Needed: 960 clamps a year for a camera drone. Two of them join each motor's mounting plate to a thin-walled round arm.

Datum: the arm's axis, which is level.

- The arm is 35 mm in diameter with a 0.8 mm wall. It must not be drilled here.
- The plate's underside lies 21 mm above the axis. It has 3.4 mm holes 21.5 mm to each side of the axis, for screws from above.
- Screw heads 2.2 mm high hang under the plate between the two clamps.
- The clamps stand 47 mm inside and 50 mm outside the rotor's axis. At worst one clamp takes 64 N upward and 18 N sideways.
- The motor must be set upright by turning the clamps on the arm before they are tightened.
- Outdoor use with constant vibration. Weight at the arm's end matters.

A hole would weaken the 0.8 mm arm, and the motor has to be set upright, so the clamp grips by friction. I mill it from 6061-T6 as one profile 10 mm thick. Outline and bore are cut square to its faces, and the screw holes from above and below.

The bore is 35.05 mm, which slides before pinching. The ring around it is 40 mm across, leaving about 2.5 mm of wall that can flex. A 1.2 mm slit opens one side, 6 mm below the axis. A slitting saw reaches it from outside without touching the opposite wall.

An M3 screw from below closes the slit. Its hole is clear up to the slit and threaded above it, so that tightening draws the two sides together.

The top is a flat 50 mm wide, 21 mm above the axis, with M3 threads 21.5 mm to each side. On the slit side the body runs down as a solid block, which holds both the plate's thread and the pinch screw's. On the other side an 8 mm ear is enough, and saves weight.

The part in CadQuery (millimetres):

```python
"""Tip clamp."""

import math
import cadquery as cq

PITCH = {2: 0.4, 2.5: 0.45, 3: 0.5, 4: 0.7, 6: 1.0}
CLEAR = {2: 2.4, 2.5: 2.9, 3: 3.4, 4: 4.5}
LEAD_IN = 0.5
CLAMP_PLAY = 0.05
SLIT = 1.2  # pinch slits
CUTTER_R = {3: 2, 6: 3.3, 8: 4.5, 10: 5.5}  # inside corners, by the end mill that cuts them
UP = (0, 0, 1)
DOWN = (0, 0, -1)
TUBE_D = 35
CLAMP_T = 10
CLAMP_OD = 40
CLAMP_TOP = 21
CLAMP_W = 50
CLAMP_SCREW_Y = 21.5
CLAMP_SLIT_Z, CLAMP_FOOT, CLAMP_EAR = -6, -11, 8


def level(y, z, normal=UP):
    return cq.Workplane(cq.Plane((0, y, z), (1, 0, 0), normal))


def drill(place, d, depth):
    return place.circle(d / 2).extrude(-depth)


def tap(place, size, depth):
    """A blind thread, with the tapping drill three pitches deeper."""
    return drill(place, size, depth).union(drill(place, size - PITCH[size], depth + 3 * PITCH[size]))


R = CLAMP_OD / 2
SIDE = R - 2
EAR_Z = CLAMP_TOP - CLAMP_EAR

# inside corners of the outline
corners = (
    cq.selectors.NearestToPointSelector((0, -math.sqrt(R**2 - CLAMP_FOOT**2), CLAMP_FOOT))
    + cq.selectors.NearestToPointSelector((0, SIDE, EAR_Z))
    + cq.selectors.NearestToPointSelector((0, SIDE, math.sqrt(R**2 - SIDE**2)))
)

clamp = (
    cq.Workplane("YZ", origin=(-CLAMP_T / 2, 0, 0))
    .circle(R)
    .extrude(CLAMP_T)
    .polyline([
        (-CLAMP_W / 2, CLAMP_FOOT),
        (0, CLAMP_FOOT),
        (0, 0),
        (SIDE, 0),
        (SIDE, EAR_Z),
        (CLAMP_W / 2, EAR_Z),
        (CLAMP_W / 2, CLAMP_TOP),
        (-CLAMP_W / 2, CLAMP_TOP),
    ])
    .close()
    .extrude(CLAMP_T)
    .edges(corners)
    .fillet(CUTTER_R[6])
)

# tube bore, with a lead-in at both ends
clamp = (
    clamp.moveTo(0, 0)
    .circle((TUBE_D + CLAMP_PLAY) / 2)
    .cutThruAll()
    .faces("<X or >X")
    .edges(cq.selectors.RadiusNthSelector(1))
    .chamfer(LEAD_IN)
)

# pinch slit, from the back into the bore
slit_end = -(TUBE_D / 2 - 2.5)
clamp = clamp.cut(
    cq.Workplane("XY", origin=(0, slit_end, CLAMP_SLIT_Z))
    .box(2 * CLAMP_T, CLAMP_W / 2, SLIT, centered=(True, False, True))
    .translate((0, -CLAMP_W / 2, 0))
)

# screws
foot = level(-CLAMP_SCREW_Y, CLAMP_FOOT, DOWN)
clamp = (
    clamp.cut(drill(level(CLAMP_SCREW_Y, CLAMP_TOP), 3, CLAMP_EAR + 1))
    .cut(tap(level(-CLAMP_SCREW_Y, CLAMP_TOP), 3, 7))
    .cut(tap(foot, 3, 13))
    .cut(drill(foot, CLEAR[3], CLAMP_SLIT_Z - CLAMP_FOOT))
)

result = clamp
```
